- Houses the plug sockets of a robot's cables, on a flat at the rear of its cast base. Datum: the floor and the base's centre line.
- Base: four M6 threads, 112 mm either side at heights 26 and 78; a 150 × 62 mm window behind an M50 cable gland, which this box holds at height 52 on the centre line; an M8 earth stud beside it, 104 mm off.
- Sockets face rearward: one needs a 112 × 36 mm cut-out and four small screws on 130 × 32 mm; two are M25.
- Inside, the cable jackets reach 70 mm in, and the stiff cores then need 90 mm to part and bend. An earth bar, 10 × 104 mm, stands on two M5 studs.
- The turning column passes 326 mm above the floor.
- Wiring is done in place. Sawdust, water jets.
- 1,000 a year.

Jackets and cores need 160 mm from the base to the back of the main socket, and that reaches 18 mm in from the panel. The box is therefore 180 mm deep. A length of 270 mm covers the base's screws and leaves the earth bar room at one end.

It is one piece of 2 mm DC01 sheet, laser-cut and folded up on four sides, then painted. The paint stays off a 20 mm circle round the earth stud's hole, on the inside, where a contact washer earths the box. It opens upward: the sockets stay in a fixed wall, and the fitter wires them from above with no lead to a lid. The walls are 146 mm high, so the two M25 sockets sit in a row above the large one and the column still passes well clear.

The wall against the base has the gland's hole, four screw holes and one for the earth stud. Holes near the top of the end walls take the lid's screws. The walls stop 4 mm short of each corner for folding, and those slits are closed with sealer.

The part in OpenSCAD (millimetres):

```openscad
// Connector box. Origin: the middle of its underside, on the base's centre line and 6 mm above the floor; z is up, the base's flat lies at y = 90, and the sockets face -y.

$fn = 96;
eps = 0.01;

function grid(xs, ys) = [for (x = xs, y = ys) [x, y]];

CLEAR_M6 = 6.6;
CLEAR_M8 = 9;
BASE_WINDOW = [150, 62, 52];
BASE_BOX_SCREWS = grid([-112, 112], [26, 78]);
EARTH_STUD = [104, 52];
SHEET_T = 2;
LID_SCREW_RIM = 7;  // from the lid's edge to its screws

CONNECTOR_BOX_Z = 6;
BASE_WALL = 90;
PANEL_WALL = 270;
SOCKET_SCREWS = grid([-65, 65], [-16, 16]);  // Han 24 B panel cut-out
BASE_GLAND = [0, BASE_WINDOW[2] - CONNECTOR_BOX_Z];
SOCKET_MOTOR = BASE_GLAND;
SOCKET_DATA = [45, 100];
SOCKET_TOOL = [-45, 100];
EARTH_BAR_AT = [112, -24];
BAR_STUDS = [[0, -46], [0, 46]];

size = [270, 180, 146];
length = size[0];
width = size[1];
high = size[2];
lap = 14;  // how far the lid reaches down over the box
edge = high - lap;
fold = 2 * SHEET_T;

// holes: [the wall's angle, size, place]
wall_holes = [
    [BASE_WALL, 50.4, BASE_GLAND],
    for (p = BASE_BOX_SCREWS) [BASE_WALL, CLEAR_M6, [-p[0], p[1] - CONNECTOR_BOX_Z]],
    [BASE_WALL, CLEAR_M8, [-EARTH_STUD[0], EARTH_STUD[1] - CONNECTOR_BOX_Z]],
    [PANEL_WALL, [112, 36, 2], SOCKET_MOTOR],
    for (p = SOCKET_SCREWS) [PANEL_WALL, 3.3, SOCKET_MOTOR + p],
    [PANEL_WALL, 25.4, SOCKET_DATA],
    [PANEL_WALL, 25.4, SOCKET_TOOL],
    for (angle = [0, 180], u = [-1, 1])
        [angle, 3.3, [u * (width / 2 - 22), edge + LID_SCREW_RIM]]
];

module oblong(w, h, radius) {
    offset(r = radius) square([w - 2 * radius, h - 2 * radius], center = true);
}

// A section between two walls, with its lower corners rounded about the bends' centres.
module trough(out, radius, top) {
    bend = out / 2 - fold;
    hull() {
        for (x = [-bend, bend]) translate([x, fold]) circle(r = radius);
        translate([-bend - radius, fold]) square([2 * (bend + radius), top - fold]);
    }
}

// The floor with two opposite walls bent up from it.
module bent_strip(out, along) {
    rotate([90, 0, 0])
        linear_extrude(height = along - 2 * fold, center = true)
            difference() {
                trough(out, fold, high);
                trough(out, SHEET_T, high + 1);
            }
}

// The outer face of a wall: x along it, y up from the box's underside.
module wall(angle) {
    rotate([0, 0, angle])
        translate([size[floor(angle / 90) % 2] / 2, 0, 0])
            rotate([90, 0, 90])
                children();
}

module opening(size, at) {
    translate([at[0], at[1], -SHEET_T - 1])
        linear_extrude(height = 2 * (SHEET_T + 1))
            if (is_list(size)) oblong(size[0], size[1], size[2]);
            else circle(d = size);
}

difference() {
    union() {
        bent_strip(length, width);
        rotate([0, 0, 90]) bent_strip(width, length);
    }
    for (hole = wall_holes) wall(hole[0]) opening(hole[1], hole[2]);
    for (stud = BAR_STUDS) opening(5, EARTH_BAR_AT + stud);
}
```
